Each handrail on a mower's lid is a bent tube with a long straight top. Two short posts hold it up between its legs; with two rails, that makes 1200 posts a year.

- Datum: the axis of the rail's straight part, which is level. The rail is 20 mm in diameter.
- The lid's top face is 56 mm below that axis. The lid is 2 mm steel sheet, and a hole can be cut in it to suit the post.
- Below the lid's top, 30 mm are free.
- Load: a person's pull of 500 N on the rail in any direction, possibly all on one post.
- The post is joined to rail and lid for good, and must not collect water or show sharp edges.
- Rain and sun.

The post passes through a hole in the lid and ends 18 mm below the lid's top, and the weld holds it round its whole girth. That alone doesn't keep the 2 mm lid from denting when the rail is pulled sideways, for nothing holds the post's lower end.

It is 18 mm tube with 2 mm walls. Being slightly thinner than the 20 mm rail, it can be coped to fit round it: a notching jig cuts a 20 mm hollow across the top, and the weld closes the tube there. The horns of the cope end 6 mm below the rail's axis, so nothing stands out beside the rail. The finished post is 68 mm long.

If one post takes the full 500 N at 56 mm, it sees 28 N m, which is 77 MPa in this section. S235 tube is enough, is cheap to saw by the thousand, and is powder coated with the lid.

The lid is too weak to hold a bare post: round its 18 mm, the same 28 N m would bend the 2 mm sheet to some 740 MPa, and mild steel yields at 235. So each post carries an S235 disc, 60 mm across and 4 mm thick, that lies against the lid's underside. The disc is first welded to the post, on its lower face, so that its upper one stays flat. The post then goes up through its hole from below, and the disc is welded to the lid all round its edge. A last weld, all round the post on the lid's top, keeps out the rain that would otherwise run down the post and stay between lid and disc. The sheet sees some 220 MPa at the disc's edge, and the disc 185 MPa at the post.

CAD program (FreeCAD, mm):

```python
"""Rail post. Coped to the handrail, whose axis is its y; its disc stiffens the lid from below."""

import FreeCAD as App
import Part
from FreeCAD import Vector

LID_TOP = 552
RAIL_TOP = 618
RAIL_D = 20
RAIL_WALL = 2
POST_D = 18
POST_COPE = 6
LID_UNDER = 18  # the post reaches so far below the lid's top
THIN = 2  # the lid's sheet
POST_DISC = (60, 4)  # diameter and thickness

RAIL_RISE = RAIL_TOP - RAIL_D / 2 - LID_TOP

foot = Vector(0, 0, -RAIL_RISE - LID_UNDER)
post = Part.makeCylinder(POST_D / 2, RAIL_RISE + LID_UNDER - POST_COPE, foot)
disc = Part.makeCylinder(POST_DISC[0] / 2, POST_DISC[1], Vector(0, 0, -RAIL_RISE - THIN - POST_DISC[1]))  # welded on, against the lid's underside
bore = Part.makeCylinder(POST_D / 2 - RAIL_WALL, RAIL_RISE + LID_UNDER, foot)
rail = Part.makeCylinder(RAIL_D / 2, 2 * POST_D, Vector(0, -POST_D, 0), Vector(0, 1, 0))

result = post.fuse(disc).cut(bore).cut(rail).removeSplitter()
Part.show(result)
```
